The right front wheel of a 1.7 t chassis needs a carrier that steers it about two ball joints, 200 a year. From the wheel's centre, the lower ball lies 62 mm inboard, 14 ahead and 110 below, stud up; the upper one 86 inboard and 125 above, stud down; the tie rod's 105 inboard, 120 behind and 24 above, stud down; each stud has a 1:10 taper that starts 28 mm from the ball at 20 mm diameter, is 18 mm long and ends in an M16 thread. On a plane 30 mm inboard sit a bearing housing, centred on 76 mm with four M10 bolts at 45° on a 108 mm circle, and a brake caliper on two M10 bolts 72 mm ahead, 55 above and below; a full stop loads the lower ball with 9 kN fore and aft.

Three stud seats stand off a flat face in different places, and a block that held them all would mostly become chips. I cast the piece by investment in 42CrMo4, quenched and tempered, and machine only what must fit: the outer face and 76 mm pilot, the bolt holes and the three tapers.

A 15 mm plate carries housing and caliper. It narrows towards the lugs, but is still 56 mm wide at their far faces, 12 more than a lug, so that their loads enter it over a broad root.

Each lug is 20 mm thick, 2 mm more than the stud's taper is long. The nut thus bears on the lug and draws the taper tight.

The lower lug is 44 mm wide. The 9 kN act 38 mm from its middle and twist it with 342 N m, about 78 MPa in a section of 44 x 20 mm.

The steering arm runs back and inboard from the plate to an eye of 20 mm radius. Its outboard side first runs on flush with the plate's outer face for 4 mm; set back from that face, it would leave a sharp inside corner across the arm. Blends of 3 mm ease the inside corners where lugs and arm meet the plate, and the four at the roots of the caliper's ears. Left sharp, these corners could crack in the quench or under braking.

The part in build123d (millimetres):

```python
"""Mirrored knuckle. The origin is the wheel's centre; x points up, y back and z outboard.

It is built as the left one, whose x points down, so that LEFT is down and RIGHT is up there; the last step mirrors it.
The three balls are given for the left side, from the vehicle's middle, the front axle and the floor.
"""

import math
from build123d import *

WHEEL_X, AXLE_Z = 550, 280
SIDES = (1, -1)  # lower and upper ear
LUG = 20
UPRIGHT_IN, UPRIGHT_OUT, UPRIGHT_H, UPRIGHT_W, UPRIGHT_R, PILOT_D, HOUSING_PCD = -45, -30, 120, 106, 14, 76, 108
EAR_X = 55
EAR_Y = -72
LOWER_BALL, UPPER_BALL = (488, -14, 170), (464, 0, 405)  # 3.4 degrees of caster, 5.8 of inclination, 45 mm of scrub radius
BALL_RISE = 28
STUD_D = 20
STUD_TAPER = 10
TIE_BALL = (445, 120, 304)


def polar(radius, *angles, y=0):
    return [(radius * math.cos(math.radians(a)), y + radius * math.sin(math.radians(a))) for a in angles]


def hull(*circles):
    """The outline of a belt round circles (x, y, radius), which are listed anticlockwise."""
    ways = []
    for (ax, ay, ar), (bx, by, br) in zip(circles, circles[1:] + circles[:1]):
        ways.append(math.atan2(by - ay, bx - ax) - math.acos((ar - br) / math.hypot(bx - ax, by - ay)))
    on = lambda circle, a: (circle[0] + circle[2] * math.cos(a), circle[1] + circle[2] * math.sin(a))
    with BuildSketch() as s:
        with BuildLine():
            for k, circle in enumerate(circles):
                sweep = (ways[k] - ways[k - 1]) % math.tau
                if circle[2]:
                    ThreePointArc(on(circle, ways[k - 1]), on(circle, ways[k] - sweep / 2), on(circle, ways[k]))
                Line(on(circle, ways[k]), on(circles[(k + 1) % len(circles)], ways[k]))
        make_face()
    return s.sketch


def pin(d, start, way, length):
    return Solid.make_cylinder(d / 2, length, Plane(origin=start, z_dir=way))


UP = (0, 0, 1)
LEFT = (1, 0, 0)
RIGHT = (-1, 0, 0)


def stud_seat(ball, way):
    """The taper of a ball stud, through a lug that lies that way from the ball."""
    return Solid.make_cone(STUD_D / 2, (STUD_D - LUG / STUD_TAPER) / 2, LUG, Plane(origin=ball, z_dir=way).offset(BALL_RISE))


HOUSING_BOLTS = polar(HOUSING_PCD / 2, 45, 135, 225, 315)
EARS = [(s * EAR_X, EAR_Y) for s in SIDES]


def upright():
    """The plate's outline without lugs and arm: a seat for the bearing housing and two ears for the caliper."""
    ears = [hull((side * EAR_X, EAR_Y, 13), (side * 38, -30, 21)) for side in SIDES]
    with BuildSketch() as s:
        RectangleRounded(UPRIGHT_H, UPRIGHT_W, UPRIGHT_R)
        add(ears)
    return s.sketch


CAST_R = 3
LUG_R = 22
ARM_EYE_R = 20
ARM_ROOT = (44, 78)
KNUCKLE_BALLS = [((AXLE_Z - z, y, x - WHEEL_X), way) for (x, y, z), way in ((LOWER_BALL, RIGHT), (UPPER_BALL, LEFT), (TIE_BALL, LEFT))]
LUG_X = [ball[0] + way[0] * (BALL_RISE + LUG / 2) for ball, way in KNUCKLE_BALLS]  # middles of the lower lug, the upper lug and the steering arm
ARM_EYE = KNUCKLE_BALLS[2][0][1:]


def knuckle_outline():
    """The upright, drawn out to both lugs and to the root of the steering arm."""
    x, y, half, low_y = UPRIGHT_H / 2 - UPRIGHT_R, UPRIGHT_W / 2 - UPRIGHT_R, LUG_R + 6, LOWER_BALL[1]
    low, high, lobe = LUG_X[0] + LUG / 2, LUG_X[1] - LUG / 2, LUG / 2 + 8
    shapes = [
        upright(), hull((low, low_y + half, 0), (x, y, UPRIGHT_R), (-x, y, UPRIGHT_R), (high, half, 0), (high, -half, 0), (-x, -y, UPRIGHT_R), (x, -y, UPRIGHT_R), (low, low_y - half, 0)),
        hull((x, y, UPRIGHT_R), (LUG_X[2] + lobe, ARM_ROOT[1], 0), (LUG_X[2] - lobe, ARM_ROOT[1], 0), (-x, y, UPRIGHT_R))]
    with BuildSketch() as s:
        add(shapes)
        fillet(s.vertices().filter_by_position(Axis.Y, -UPRIGHT_W / 2 - 1, low_y - half - 1), CAST_R)  # the four roots of the ears
    return s.sketch


def knuckle_casting():
    outline = knuckle_outline()
    # The arm stays flush with the plate's outer face until it is past the blends at its sides.
    arm = hull((ARM_ROOT[0], UPRIGHT_IN, 0), (*ARM_EYE, ARM_EYE_R), (ARM_ROOT[1] + CAST_R + 1, UPRIGHT_OUT, 0), (ARM_ROOT[0], UPRIGHT_OUT, 0))
    with BuildPart() as p:
        with BuildSketch(Plane.XY.offset(UPRIGHT_IN)):
            add(outline)
        extrude(amount=UPRIGHT_OUT - UPRIGHT_IN)
        for x, ((_, y, z), _) in zip(LUG_X[:2], KNUCKLE_BALLS):
            with BuildSketch(Plane.YZ.offset(x)):
                with Locations((y, z)):
                    Circle(LUG_R)
                    Rectangle(2 * LUG_R, UPRIGHT_IN - z + 10, align=(Align.CENTER, Align.MIN))
            extrude(amount=LUG / 2, both=True)
        with BuildSketch(Plane.YZ.offset(LUG_X[2])):
            add(arm)
        extrude(amount=LUG / 2, both=True)
        inner_face = p.edges().filter_by_position(Axis.Z, UPRIGHT_IN - 0.1, UPRIGHT_IN + 0.1).filter_by(GeomType.LINE)
        fillet(inner_face.filter_by(lambda edge: outline.faces()[0].outer_wire().distance_to((edge.center().X, edge.center().Y, 0)) > 1), CAST_R)
        side = p.edges().filter_by_position(Axis.Y, ARM_ROOT[1] - 0.01, ARM_ROOT[1] + 0.01).filter_by(Axis.Z)
        fillet(side.filter_by(lambda edge: abs(edge.center().X - LUG_X[2]) < LUG / 2 + 0.1), CAST_R)
    return p.part


def make_knuckle():
    """The left one; the foundry quenches and tempers it."""
    casting = knuckle_casting()
    with BuildPart() as p:
        add(casting)
        add(pin(PILOT_D, (0, 0, UPRIGHT_IN - 20), UP, 40), mode=Mode.SUBTRACT)
        with Locations(*HOUSING_BOLTS, *EARS):
            Hole(5.5)
        add([stud_seat(*ball) for ball in KNUCKLE_BALLS], mode=Mode.SUBTRACT)
    return p.part


part = make_knuckle()

with BuildPart() as p:
    add(part)
    mirror(about=Plane.YZ, mode=Mode.REPLACE)

result = p.part
```
